Please draw the collar that ends a robot shaft's downward travel.

The shaft is hardened, 25 mm across, with four shallow ball grooves, and must not be drilled. Datum: the shaft's upper end. The collar's lower face sits 22 mm below it and must not stand above it. At the end of the stroke that face lands on a fixed rubber ring, 48 mm outside and 26 mm inside, with up to 2.6 kN: the drive's peak thrust plus the load's weight.

By then the collar has sunk into a fixed guard tube with a 57 mm bore, and it may be turning with the shaft. Nothing on it may touch that tube.

It is fitted last, over the shaft's upper end, with the tool coming from the side, and comes off again for service. Dry air, a trace of grease on the shaft. 400 a year.

Since the shaft can't be drilled, the collar has to hold by friction. I turn a ring from free-cutting steel, 50 mm across and 20 mm high, slit it once and draw it shut with one M5 screw of class 12.9; an 8.8 takes only about 6 N·m.

At 7 N·m the screw pulls about 7 kN. It lies 38 mm from the ring's hinge side and the shaft's axis 19 mm, so each half presses with about 14 kN. With a friction of 0.12 that holds 2 × 0.12 × 14 = 3.4 kN against 2.6. The margin is modest on a greasy shaft, so wipe it clean, and test the grip in a press.

50 mm covers the 48 mm rubber ring. The screw sits 19.5 mm off the axis with its head in a counterbore. The head's corner still stands out to radius 26.8, which leaves 1.7 mm to the guard tube.

The part in build123d (millimetres):

```python
"""Upper collar. Origin on the shaft's axis in the collar's lower face, 22 mm below the shaft's upper end; +z is up."""

from collections import namedtuple
from math import hypot
from build123d import *

LEAD_IN = 0.5
CLEAR = {3: 3.4, 4: 4.5, 5: 5.5, 6: 6.6, 8: 9, 10: 11}
SHAFT_D = 25
Collar = namedtuple("Collar", "d height screw_y seat mouth")
UPPER_COLLAR = Collar(50, 622, 19.5, 8, 2.5)
COLLAR_T = 20
COLLAR_SLIT = 1.5
COLLAR_COUNTERBORE = 9
UP = (Align.CENTER, Align.CENTER, Align.MIN)


def chamfered(points):
    """A run of (r, z); a third number puts a chamfer of that size on the corner. It starts and ends on a face."""
    out = []
    for k, (r, z, *size) in enumerate(points):
        if not size:
            out.append((r, z))
            continue
        for r1, z1, *_ in (points[k - 1], points[k + 1]):
            step = size[0] / hypot(r1 - r, z1 - z)
            out.append((r + (r1 - r) * step, z + (z1 - z) * step))
    return out


def outlines(outside, inside):
    """Outer and inner contour of a turned piece, both with z rising and with their chamfers."""
    return chamfered([inside[0][:2], *outside, inside[-1][:2]])[1:-1], chamfered([outside[0][:2], *inside, outside[-1][:2]])[1:-1]


def half_section(outside, inside=None):
    outer, inner = outlines(outside, inside or [(0, outside[0][1]), (0, outside[-1][1])])
    return Face(Wire.make_polygon([(r, 0, z) for r, z in outer + inner[::-1]]))


def plain(d, z0, z1, edge=LEAD_IN):
    return [(d / 2, z0, edge), (d / 2, z1, edge)]


class Bore(BasePartObject):
    """A flat-bottomed hole, down from the location, with a lead-in if asked."""

    def __init__(self, d, depth, mouth=0):
        top = [(d / 2, -mouth), (d / 2 + mouth, 0)] if mouth else [(d / 2, 0)]
        super().__init__(Solid.revolve(half_section([(d / 2, -depth), *top]), 360, Axis.Z), mode=Mode.SUBTRACT)


def collar_profile(size):
    return plain(size.d, 0, COLLAR_T, 0.8), [(SHAFT_D / 2, 0, LEAD_IN), (SHAFT_D / 2, COLLAR_T, size.mouth)]


size = UPPER_COLLAR

with BuildPart() as part:
    revolve(half_section(*collar_profile(size)), Axis.Z)
    with Locations(Pos(-size.screw_y, size.seat, COLLAR_T / 2) * Rot(-90, 0, 0)):
        Cylinder(COLLAR_COUNTERBORE / 2, size.d, align=UP, mode=Mode.SUBTRACT)
        Bore(CLEAR[5], size.seat)
        Bore(5, size.d)
    Box(size.d, COLLAR_SLIT, COLLAR_T, align=(Align.MAX, Align.CENTER, Align.MIN), mode=Mode.SUBTRACT)

result = part.part
```
